We need the larger wheel of a compound gear in a small servo's reduction train. It takes 0.56 N m at stall and passes it to the pinion it sits on. Heights count from the top of the output wheel beneath it.

- Driving pinion: hardened steel, 9 teeth, module 0.4, shift +0.4, pressure angle 20 degrees, 9.0 mm away, teeth from 0 to 3.35 mm.
- Ratio to that pinion: 3.9 to 1, within 1 %.
- It sits on a steel pinion whose 13 shortened teeth measure 7.08 mm over their tips, from 0.35 to 3.35 mm.
- On the other side, 11.4 mm away, stands a 6.9 mm shaft that it must not touch.
- A fixed thrust face lies at 3.55 mm.
- Greased, 138 rpm at most. 100,000 a year.

3.9 x 9 gives 35 teeth. At module 0.4 the plain centre distance is 8.8 mm, so on 9.0 mm the wheel can take a shift of +0.14, which thickens its roots. The tips come to 14.9 mm and pass the shaft with 0.5 mm to spare.

The tooth force is 0.56 / 0.007 = 80 N. On a 3 mm face that is 80 / (3 x 0.4 x 0.38) = 175 MPa at the root before the notch factor. Brass carries this, though stall leaves it little in hand.

The wheel is a plain disc, turned from bar, with its hole reamed first and the teeth hobbed on that hole so that both run true. The hole is 7.0 mm, 0.08 mm under the pinion's teeth. They bite into the softer brass like a knurl, and no key is needed. A chamfer at one mouth starts the press, and 3 mm of solid brass lies between hole and roots.

The model, in CadQuery:

```python
"""Wheel 3, drawn upside down: z = 0 is its top face, at 3.35 mm in the brief, and z = 3 its underside, at 0.35 mm, where the pinion enters."""

import math
import cadquery as cq

WHEEL_3 = (0.4, 35, 0.14)  # this mesh runs on spread centres, so that the wheel's brass teeth keep full roots
PRESSURE_ANGLE, ROOT_ROUND, WHEEL_BACKLASH = 20, 0.3, 0.04
TOOTH_CHAMFER = 0.1
WHEEL_3_T = 3.0
HOLE_3_D = 7.0


def tan(degrees):
    return math.tan(math.radians(degrees))


def polar(radius, degrees):
    return radius * math.cos(math.radians(degrees)), radius * math.sin(math.radians(degrees))


def tip_d(gear):
    module, teeth, shift = gear
    return module * (teeth + 2 + 2 * shift)


def root_d(gear):
    module, teeth, shift = gear
    return module * (teeth - 2.5 + 2 * shift)


def tooth_gaps(gear, height):
    """The gaps of an involute gear that has a tooth on +x."""
    module, teeth, shift = gear
    pitch_r, root_r, rim_r, round_r = module * teeth / 2, root_d(gear) / 2, tip_d(gear) / 2 + 0.05 * module, ROOT_ROUND * module
    base_r = pitch_r * math.cos(math.radians(PRESSURE_ANGLE))
    involute = lambda r: math.sqrt(max((r / base_r) ** 2 - 1, 0)) - math.acos(min(base_r / r, 1))
    half_tooth = (module * (math.pi / 2 + 2 * shift * tan(PRESSURE_ANGLE)) - WHEEL_BACKLASH) / (2 * pitch_r) + involute(pitch_r)
    half_gap = lambda r: 180 / teeth - math.degrees(half_tooth - involute(r))
    radii = [root_r + round_r + (rim_r - root_r - round_r) * k / 6 for k in range(7)]
    half_root = half_gap(radii[0]) - math.degrees(round_r / root_r)
    left = [polar(r, half_gap(r)) for r in radii]
    right = [polar(r, -half_gap(r)) for r in reversed(radii)]
    gap = (
        cq.Workplane("XY")
        .moveTo(*polar(root_r, -half_root))
        .threePointArc((root_r, 0), polar(root_r, half_root))
        .radiusArc(left[0], 1.1 * round_r)
        .spline(left[1:], includeCurrent=True)
        .lineTo(rim_r + module, 0)
        .lineTo(*right[0])
        .spline(right[1:], includeCurrent=True)
        .radiusArc(polar(root_r, -half_root), 1.1 * round_r)
        .close()
        .extrude(height)
        .val()
    )
    return (
        cq.Workplane("XY")
        .polarArray(0, 180 / teeth, 360, teeth)
        .eachpoint(lambda loc: gap.moved(loc))
    )


def wheel_profile(gear, thickness):
    rim, c = tip_d(gear) / 2, TOOTH_CHAMFER
    return [(rim - c, 0), (rim, c), (rim, thickness - c), (rim - c, thickness)]


def led_in_bore(d, z0, z1, c=TOOTH_CHAMFER):
    """A reamed hole from z0 to its chamfered mouth at z1."""
    return [(d / 2 + c, z1), (d / 2, z1 - c), (d / 2, z0)]


outside = wheel_profile(WHEEL_3, WHEEL_3_T)
inside = led_in_bore(HOLE_3_D, 0, WHEEL_3_T)

blank = (
    cq.Workplane("XZ")
    .polyline([*outside, *inside])
    .close()
    .revolve(360, (0, 0, 0), (0, 1, 0))
)

result = blank.cut(tooth_gaps(WHEEL_3, WHEEL_3_T))
```
